This frame carries everything in a prosthetic hand's palm. From the wrist's lower face, x runs to the little finger, y out of the palm, z to the fingertips (mm). It stands at z 15.4 on M4 screws at x ±16, y −7.5. Four 12 mm wide finger mounts seat from behind at y −7.5, −10, −9, −6; their knuckles lie at x/z −22.7/117.7, −4.3/118.3, 14.7/114.6, 33.4/112.3, splayed −1.5, −1, 2.5, 4.5°, with M2.5 screws 22.5 and 29.5 below. The thumb base, 22.6 by 25, seats at y −4.3 round x/z −12.3/41, with M3 screws at −7.5/41±9.3. M2 screws hold the board at ±12/19.6, 3.1/41.5 and the shells at −12.8/83, 22/81, ±20/23.5, −13/93, 22.6/90. The board's supply socket, 13 by 6, reaches forward to y −8 round x/z 0/21.4, and is plugged in from the palm side. Motors occupy y below −12 and above −2.5. The palm takes 100 N at z 84, the fingers pull 200 N. Make 250 yearly, light.

The motors leave 9.5 mm between them, so the frame is a flat plate, 8 mm thick, from y −11.5 to −3.5. It is milled from 7075-T6 for strength at low weight.

The palm's load bends the foot with 100 × 0.069 = 6.9 N m. With 4 mm from bolt to edge, each M4 screw takes about 860 N, or 98 MPa. Their threads run 8.5 mm into the foot.

Each finger mount lies in a cradle 12.1 mm wide, cut to its own depth and splay, which keeps it from turning. The little finger's cradle is open on its outer side, where the mount overhangs the plate by up to 1.6 mm; there the inner wall and the two screws hold it. The screws come from the palm side and bear on floors 2.5 mm thick. The thumb base sits in a pocket 0.8 mm deep, so its screws needn't locate it.

Four windows and a 2.5 mm relief in the back take out weight, and a fifth window, open at the foot, makes room for the board's supply socket and its plug; the upright bars beside the upper windows keep their depth, because they carry the bending from the fingers. Windows and relief have 2.2 mm corners for a 4 mm cutter.

The model, in CadQuery:

```python
"""Chassis."""

import cadquery as cq

CASE_W = 12
CASE_FOOT = -19
CASE_TOP = 3.6
TAIL_Y, TAIL_END, TAIL_SCREWS = (-3.2, 2.5), -33, (-22.5, -29.5)
FOOT_Y, FOOT_W, FOOT_SCREW = (-17.3, -13.3), 25, (9.3, -12.5)  # the thumb base's foot, in the base's own axes: y from, to; width; its screws' x (either side) and z
CLEARANCE = {2: 2.4, 2.5: 2.7, 3: 3.4, 4: 4.5}
CORNER_R = 2.2
FINGERS = {  # knuckle axle x, y, z; splay; lean as posed
    "index": (-22.7, -10, 117.7, -1.5, 28),
    "middle": (-4.3, -12.5, 118.3, -1, 27),
    "ring": (14.7, -11.5, 114.6, 2.5, 22),
    "little": (33.4, -8.5, 112.3, 4.5, 26),
}
THUMB_AXIS = (-20, 13, 41)
BACK_SCREWS = [(-12.8, 83, 20), (22, 81, 20), (-20, 23.5, 12), (20, 23.5, 12)]  # x, z, length
PALM_SCREWS = [(-13, 93), (22.6, 90)]
PLATFORM_Z = (10.4, 15.4)
CHASSIS_BOLT_X = 16
CHASSIS_Y, CHASSIS_THREAD_L = (-11.5, -3.5), 8.5
CHASSIS = [(-23.5, PLATFORM_Z[1]), (23.5, PLATFORM_Z[1]), (23.5, 24, 5), (28, 32, 5), (28, 55, 5), (34, 70, 5), (36.5, 78, 5), (36.5, 95, 3), (12, 99.5, 5), (-31, 101, 3),
           (-31, 78, 5), (-26, 62, 5), (-26, 27, 5), (-23.5, 22, 5)]
CHASSIS_WINDOWS = [(-21.5, 0.5, 57, 79), (4, 24.5, 57, 77), (5.5, 24, 31, 53.5), (-20, -4.5, 35.5, 46.5), (-8.5, 8.5, 10, 26.5)]  # x from, to; z from, to
BACK_RELIEF = (-20, -4.5, 29, 60), 2.5
CRADLE_W, CRADLE_FLOOR, SCREW_POCKET_W = CASE_W + 0.1, 2.5, 10  # the floor is what a knuckle screw's head bears on
BOARD_SCREWS = [(-12, 19.6), (12, 19.6), (3.1, 41.5)]


def outline(corners):
    """A sketch of straight sides through corners (u, v), rounded where a corner has a radius as well."""
    points = [c[:2] for c in corners]
    sketch = cq.Sketch().polygon([*points, points[0]])
    for u, v, radius in (c for c in corners if len(c) > 2):
        sketch = sketch.reset().vertices(cq.selectors.NearestToPointSelector((u, v, 0))).fillet(radius)
    return sketch.reset()


def prism(y, corners, depth):
    """An outline (x, z) at y, extruded towards the back of the hand."""
    return cq.Workplane("XZ", origin=(0, y, 0)).placeSketch(outline(corners)).extrude(depth)


def base_foot(play=0.0):
    half, low, high = FOOT_W / 2 + play, CASE_FOOT - play, CASE_TOP + play
    return [(-half, low, 3.2), (half, low, 3.2), (half, high, 3.2), (-half, high, 3.2)]


def rectangle(x0, x1, z0, z1, radius):
    return [(x0, z0, radius), (x1, z0, radius), (x1, z1, radius), (x0, z1, radius)]


def on_knuckle(finger, x, z):
    """A point in a knuckle's own axes, as x, z of the hand."""
    px, _, pz = (knuckle_place(finger) * cq.Location(cq.Vector(x, 0, z))).toTuple()[0]
    return px, pz


def under_tail(finger, width, end):
    """A pocket in the chassis that follows a knuckle's tail: its corners (x, z)."""
    return [(*on_knuckle(finger, x, z), CORNER_R) for x, z, _ in rectangle(-width / 2, width / 2, end, -10, 0)]


def chassis_pockets():
    """Pockets in the back face and in the front face: name, corners (x, z) and depth."""
    back, front = CHASSIS_Y
    floors = {finger: FINGERS[finger][1] + TAIL_Y[1] for finger in FINGERS}
    foot = [(THUMB_AXIS[0] - z, THUMB_AXIS[2] + x, r) for x, z, r in base_foot(0.05)]
    return ([("the relief", rectangle(*BACK_RELIEF[0], CORNER_R), BACK_RELIEF[1]),
             *((f"the {finger} finger's cradle", under_tail(finger, CRADLE_W, TAIL_END - CORNER_R), y - back) for finger, y in floors.items())],
            [("the thumb base's seat", foot, front - THUMB_AXIS[1] - FOOT_Y[0]),
             *((f"the {finger} finger's screw seats", under_tail(finger, SCREW_POCKET_W, TAIL_END - 10), front - y - CRADLE_FLOOR) for finger, y in floors.items() if y + CRADLE_FLOOR < front)])


def knuckle_screw_places(finger):
    return [on_knuckle(finger, 0, z) for z in TAIL_SCREWS]


def chassis_threads():
    """Tapped through the plate: x, z, diameter."""
    return [*((x, z, 2) for x, z, *_ in BACK_SCREWS + PALM_SCREWS + BOARD_SCREWS), *((THUMB_AXIS[0] - FOOT_SCREW[1], THUMB_AXIS[2] + side * FOOT_SCREW[0], 3) for side in (-1, 1))]


def chassis_bolts():
    return [(side * CHASSIS_BOLT_X, sum(CHASSIS_Y) / 2) for side in (-1, 1)]


def blind_thread(d, pitch, depth):
    """A tapped hole that runs up from z = 0, with the tap drill's hole beyond it."""
    drilled = depth + 3 * pitch
    return (
        cq.Workplane("XZ")
        .polyline([(0, 0), (d / 2, 0), (d / 2, depth), ((d - pitch) / 2, depth), ((d - pitch) / 2, drilled), (0, drilled + 0.18 * (d - pitch))])
        .close()
        .revolve(360, (0, 0), (0, 1))
    )


def knuckle_place(finger):
    x, y, z, splay, _ = FINGERS[finger]
    return cq.Location(cq.Vector(x, y, z), cq.Vector(0, 1, 0), splay)


back, front = CHASSIS_Y
part = prism(front, CHASSIS, front - back)
for window in CHASSIS_WINDOWS:
    part = part.cut(prism(0, rectangle(*window, CORNER_R), 20))
for y, inward, pockets in zip(CHASSIS_Y, (-1, 1), chassis_pockets()):
    for _, corners, depth in pockets:
        part = part.cut(prism(y, corners, inward * depth))

knuckle_screws = [place for finger in FINGERS for place in knuckle_screw_places(finger)]
part = part.cut(cq.Workplane("XZ").pushPoints(knuckle_screws).circle(CLEARANCE[2.5] / 2).extrude(20))
for x, z, d in chassis_threads():
    part = part.cut(cq.Workplane("XZ").center(x, z).circle(d / 2).extrude(20))
for x, y in chassis_bolts():
    part = part.cut(blind_thread(4, 0.7, CHASSIS_THREAD_L).translate((x, y, PLATFORM_Z[1])))

result = part
```
